Four of these stand between the two plates of a drone's hub and carry the battery housing above. The plates are 20 mm apart. From the hub's centre the posts stand at 36 mm to each side and 21 mm fore and aft.

From below, an M3 screw comes through the 2 mm lower plate and enters 6 mm. From above, another M3 screw passes the housing's floor and the 1.5 mm upper plate and enters 7.8 mm. The upper one is undone whenever the housing comes off, while the post must stay where it is.

Battery and housing weigh about 1.6 kg, centred 14 mm aft of the hub's centre. A hard landing at 15 g presses about 100 N onto each rear post and 20 N onto each front one. Keep within 7 mm of the post's axis, as the flight controller is close by. Yearly need: 480.

The plates set the length at 20 mm, which leaves the diameter and the threads to choose. I turn the post from 6061 bar, 7 mm across. That leaves 2 mm of wall round an M3 thread and keeps well inside the 7 mm radius allowed.

A 2.5 mm hole runs right through, so one drilling serves both threads. Each end is tapped 9 mm deep. The longer screw enters 7.8 mm and so cannot run out of thread before it clamps, and the two screws' tips stay about 6 mm apart.

The load is no concern: 100 N on some 30 mm² of metal is about 3 MPa. Both ends are alike, with 0.3 mm chamfers, so the post can be fitted either way up.

The post is round, and with plain screws only friction would keep it from turning with the upper one and coming loose from the lower one. No spanner reaches it under the housing. So I set the lower screw with high-strength threadlocker, tighten it to 1 N·m with the post held in soft jaws, and leave it to cure for a day before the housing goes on. The upper one gets low-strength, fresh each time, and 0.3 N·m.

Low-strength threadlocker holds at about 4.5 MPa, so on 7.8 mm of M3 thread it takes 4.5 × 74 mm² × 1.5 mm = 0.5 N·m to break, and the thread's friction adds about 0.1. Against that 0.6 N·m, the lower screw pulls the post onto the plate with about 1 / (0.2 × 0.003) = 1,700 N. With a friction of 0.15 under the post and under the screw's head, both at a radius of about 2.4 mm, the two resist 2 × 0.15 × 1,700 × 0.0024 = 1.2 N·m. The upper screw therefore gives first and the post stays. The price is that the lower screw needs heat to undo, but only a change of post calls for that.

The model, in build123d:

```python
"""Battery post."""

from build123d import *

M3 = 3
M3_CORE = 2.5
HUB_GAP = 20
POST_D, THREAD_DEPTH = 7, 9
ABOVE = (Align.CENTER, Align.CENTER, Align.MIN)

with BuildPart() as post:
    Cylinder(POST_D / 2, HUB_GAP, align=ABOVE)
    chamfer(post.edges().filter_by(GeomType.CIRCLE), 0.3)
    Cylinder(M3_CORE / 2, HUB_GAP, align=ABOVE, mode=Mode.SUBTRACT)
    # The lower screw is set with high-strength threadlocker, the upper one with low-strength.
    with Locations(Plane.XY.offset(HUB_GAP), Plane(origin=(0, 0, 0), z_dir=(0, 0, -1))):
        Hole(M3 / 2, THREAD_DEPTH)

result = post.part
```
